Design the plate that holds a lower link pin on a tractor implement, an ISO 730 category 3 pin of 36.6 mm. Two plates, 50 mm apart, hold each pin with the link's ball between them. Behind the pin, 90 mm from its centre, is an upright steel face: a cross tie from 50 mm below the centre to 50 mm above it, its edges rounded to 16 mm, and a post from there up to 450 mm. That face is flat for 76 mm of width, shared by the pair. In the worst bounce a pair takes 41 kN rearward and 21 kN upward. The pin is pulled out by hand in mud and rust. The yearly need is 120.

Together 41 and 21 kN make 46 kN, or 23 kN for each plate. I cut it from 12 mm S355: the pin then presses with 23,000 / (36.6 × 12) = 52 MPa, and the pair just fits the flat, at 12 + 50 + 12 = 74 mm.

The hole is 37.2 mm, 0.6 mm over the pin, so that a dirty pin still comes out. At least 29 mm of metal stays below it and 36 mm ahead of it.

The rear edge runs from 48 mm below the centre to 200 mm above. Less the tie's rounded edges, that gives 218 mm of weld and joins the plate to both the tie and the post, so the upward load does not hang on the tie alone. The front slopes back to the top, where little load remains, and its two corners are rounded to 45 mm. It is a flat laser blank and needs no machining.

The part in CadQuery (millimetres):

```python
"""Hitch plate."""

import cadquery as cq

BEAM = (100, 150, 6)
FRONT_BEAM_X = 1150
FRONT_FACE = FRONT_BEAM_X + BEAM[0] / 2
HITCH_X = 1290
HITCH_PLATE_T = 12
LOWER_PIN_D = 36.6

reach = FRONT_FACE - HITCH_X
plate = (
    cq.Workplane("XZ")
    .circle(LOWER_PIN_D / 2 + 0.3)
    .polyline([(reach, -48), (55, -48), (55, 48), (reach + 15, 200), (reach, 200)])
    .close()
    .extrude(HITCH_PLATE_T / 2, both=True)
    .edges("|Y")
    .edges(">X")
    .fillet(45)
)

result = plate
```
